Toy robots of this type move on four small driven rollers, so 800,000 are needed a year. The roller joins a soft tyre to a steel axle.

Requirements:
- Axle: 2 mm steel, knurled under the roller, with a 3.2 mm collar as end stop. From the collar to the gearbox plate there is 14.5 mm.
- Tyre: 20 mm outside, 13.6 mm wide, 15.4 mm bore as moulded. A groove 0.4 mm deep runs round the middle of the bore, 2 mm wide at its mouth and 1.2 mm at its floor. Once on, it must be stretched tight and must not walk off sideways.
- Torque up to 27 N mm, in both directions.
- Load about 28 N when the robot is pressed down.
- Runs on hard indoor floors, at about 160 rpm.

The tyre fixes the outside. A 16 mm rim stretches its 15.4 mm bore by about 4 %, which keeps it tight. A bead 0.4 mm high fits the tyre's groove and stops it walking off.

The roller is 14.2 mm wide, which leaves 0.3 mm to the gearbox plate when it sits against the collar. The hub runs the full width so that the press on the knurl is as long as possible. Its bore is 1.97 mm for the 2 mm axle, with a lead-in at both ends.

A solid ABS roller would be thick and would sink as it cools. I use a 1.2 mm rim, a 4.4 mm hub and a 1.4 mm web in the middle. The two sides are alike, so it can be fitted either way round. The mould parts at the web, and the slight taper each way releases both halves. The parting line falls on the bead, under the tyre.

CAD program (build123d, mm):

```python
"""Roller."""

import math
from build123d import *

def slope(degrees):
    return math.tan(math.radians(degrees))


RIB = 1.2
FINE_DRAFT = 0.85
SHAFT_D = 2
ROLLER_D = 20
ROLLER_W = 14.2
TYRE_T = 2
BEAD_H = 0.4

rim, half, lean = ROLLER_D / 2 - TYRE_T, ROLLER_W / 2, ROLLER_W / 2 * slope(FINE_DRAFT)
side = [(rim + BEAD_H, 0.5), (rim, 0.9), (rim - lean, half - 0.4), (rim - 0.4, half), (rim - RIB, half), (rim - RIB - lean, 0.7), (2.2 + lean, 0.7), (2.2, half), (SHAFT_D / 2 + 0.2, half), (SHAFT_D / 2 - 0.015, half - 0.3)]
with BuildPart() as roller:
    with BuildSketch(Plane.XZ):
        Polygon(*[(r, -z) for r, z in reversed(side)], *side, align=None)
    revolve(axis=Axis.Z)

result = roller.part
```
